This rod pulls one finger of a toy claw shut. It connects a sliding block to the link that carries the finger.

Put the datum on the slider's pivot, with the link's pivot 30.5 mm away. Both pivots are moulded plastic pins, 5.05 mm across. At each end the rod enters a slot 4.8 mm high between two plates. Inside the slider a solid wall stands 4.6 mm from the pivot's axis, and the rod swings past it between 10° and 54° from the claw's long axis.

The slider is driven with at most 34 N, shared by two rods. With the claw wide open this becomes 29 N of pull along the rod. Movement is slow, indoors and barely greased. The yearly number is 100,000.

A pull of 29 N is light for a part large enough to hold 5 mm pivots, so ABS will do, injection moulded in one shot.

The rod is 4.4 mm thick, which leaves 0.2 mm above and below in the slot. Its round ends have a 4.1 mm radius. That clears the slider's wall by 0.5 mm and keeps about 1.4 mm of plastic round the hole. The stress beside the hole is roughly 29 / (2 × 1.4 × 4.4) = 2.4 MPa, far below what ABS bears.

Between the ends runs a straight bar, 4.4 mm wide, which sees only 29 / (4.4 × 4.4) = 1.5 MPa.

The holes are 5.25 mm at mid-thickness. Core pins meet there from both sides, so each hole widens slightly outward and the rod sits centred on its pins. The outside has no draft and is alike on both sides of the middle plane, so the rod has no top or bottom and cannot be fitted wrongly.

CAD program (OpenSCAD, mm):

```openscad
// Claw rod.

$fn = 96;

FINE_DRAFT = 0.6;
LEAD_IN = 0.3;
TAB_T = 4.4;
PIVOT_D = 5;
PIVOT_PLAY = 0.25;
CLAW_ROD_L = 30.5;
eps = 0.01;

ends = [[0, 0], [CLAW_ROD_L, 0]];

// Pivot holes through a tab, cored from both sides: drafted, with a lead-in.
module eyes(points) {
    r = (PIVOT_D + PIVOT_PLAY) / 2;
    h = TAB_T / 2;
    slope = tan(FINE_DRAFT);
    wide = r + h * slope;
    lead = LEAD_IN / (1 - slope); // depth where the lead-in meets the drafted wall

    for (p = points)
        translate(p)
            rotate_extrude()
                polygon([
                    [0, -h - eps],
                    [wide + LEAD_IN + eps, -h - eps],
                    [wide + LEAD_IN - lead, -h + lead],
                    [r, 0],
                    [wide + LEAD_IN - lead, h - lead],
                    [wide + LEAD_IN + eps, h + eps],
                    [0, h + eps]
                ]);
}

module outline() {
    for (p = ends)
        translate(p)
            circle(4.1);
    translate([0, -4.4 / 2])
        square([CLAW_ROD_L, 4.4]);
}

difference() {
    linear_extrude(TAB_T, center = true)
        outline();
    eyes(ends);
}
```
